- Carries the thumb's push, and the fingers' pull, to the rubber stopper of a 1 mL syringe.
- All positions are measured back from the stopper's rear face, at zero dose.
- Stopper's socket, going forward: 1.8 mm hole for 2.1 mm, then 2.7 mm for 0.6 mm, narrowing to 1.5 mm at 4.1 mm.
- Barrel: 4.7 mm bore with a 4.62 mm bead near its rear; the rod must run free of both. The barrel ends 70.9 mm back, and fingers need 7 mm behind that.
- A closed cap covers the end: 8.4 mm inside, floor 80.9 mm back.
- Stroke 57.6 mm. Normal push up to 10 N, worst 20 N, also when fully drawn.
- 50 million a year at a very low price, so moulding time counts.

Moulding time rules out a thick solid rod, so the stem is a cross, 4.2 mm wide with 1.6 mm webs, in white polypropylene. It is injection moulded and parted along its length. Over the corners, rounded by 0.25 mm, it measures 4.36 mm, which clears the bead; sharp ones would measure 4.49 mm and stand out past the plate.

A round plate of 4.4 mm pushes the stopper with 0.3 mm of play in the bore. Ahead of it, a 1.8 mm neck and a tapered 2.6 mm head snap into the socket; the head's square back does the pulling.

The thumb disc is 8 mm across and 1.2 mm thick. It leaves 7.5 mm for the fingers and 1.3 mm to the cap's floor. A flat on its edge, 3.4 mm from the axis, keeps the gate's stub off the cap.

The weak spot is buckling when drawn out, and it sets the webs. At 1.2 mm they would give π² × 1400 × 7.84 / 79.6² = 17 N if both ends tilt: a centred normal push is covered, but the worst push of 20 N is missed by 3 N. At 1.6 mm, with the corners rounded, they give π² × 1400 × 10.5 / 79.6² = 22.9 N, which covers a centred worst push too. They take (1.6 / 1.2)² = 1.8 times as long to cool in the mould as 1.2 mm webs, which raises the price.

CAD program (OpenSCAD, mm):

```openscad
// Plunger rod; heights run from the thumb disc's outer face toward the stopper, whose rear face is at ROD_LENGTH.

$fn = 96;

DRAFT = 0.6;
SLOPE = tan(DRAFT);
FACE_SLOPE = 2 * SLOPE;  // draft on the faces of the thumb disc
BLEND = 0.25;  // small fillets
BORE_LENGTH = 71.2;
COLLAR_LENGTH = 6;
STOPPER_LENGTH = 6.3;
HEAD_D = 2.6;
HEAD_TIP_D = 1.4;
HEAD_LAND = 0.6;
HEAD_LENGTH = 2;
NECK_D = 1.8;
NECK_LENGTH = 2.1;
STEM_W = 4.2;
WEB_T = 1.6;  // webs of 1.2 would buckle under the worst push when drawn out
PLATE_D = 4.4;  // pushes the stopper; it runs 0.3 clear of the bore and 0.2 clear of the bead
PLATE_T = 1;
DISC_D = 8;
DISC_T = 1.2;
DISC_GAP = 7.5;  // the gap to the barrel's end is for the fingers
GATE_FLAT = 3.4;  // from the axis; it keeps the gate's stub clear of the plunger cap
ROD_LENGTH = DISC_T + DISC_GAP + COLLAR_LENGTH + BORE_LENGTH - STOPPER_LENGTH;
eps = 0.01;

// Half of the rod's neck and barbed head
module head_outline() {
    top = NECK_LENGTH + HEAD_LENGTH;
    polygon([
        [0, -eps], [NECK_D / 2, -eps], [NECK_D / 2, NECK_LENGTH], [HEAD_D / 2, NECK_LENGTH],
        [HEAD_D / 2, NECK_LENGTH + HEAD_LAND], [HEAD_TIP_D / 2, top], [0, top]
    ]);
}

// Half of the thumb disc, rounded at the rim only; the faces run on past the axis before they are trimmed
module disc_profile() {
    fall = FACE_SLOPE * DISC_D / 2;
    intersection() {
        offset(r = BLEND) offset(delta = -BLEND)
            polygon([
                [-DISC_D / 2, -fall], [DISC_D / 2, fall],
                [DISC_D / 2, DISC_T - fall], [-DISC_D / 2, DISC_T + fall]
            ]);
        square([DISC_D, DISC_T]);
    }
}

module disc() {
    difference() {
        rotate_extrude() disc_profile();
        translate([GATE_FLAT, -DISC_D, -DISC_D])
            cube([DISC_D, 2 * DISC_D, 2 * DISC_D]);
    }
}

// cross-shaped stem; its outer corners are rounded too, to stay within the plate
module stem() {
    translate([0, 0, DISC_T / 2])
        linear_extrude(ROD_LENGTH - PLATE_T / 2 - DISC_T / 2)
            offset(r = BLEND) offset(r = -2 * BLEND) offset(delta = BLEND) {
                square([STEM_W, WEB_T], center = true);
                square([WEB_T, STEM_W], center = true);
            }
}

// pushing plate, neck and head
module plate() {
    translate([0, 0, ROD_LENGTH - PLATE_T])
        cylinder(d = PLATE_D, h = PLATE_T);
}

module head() {
    translate([0, 0, ROD_LENGTH])
        rotate_extrude() head_outline();
}

union() {
    disc();
    stem();
    plate();
    head();
}
```
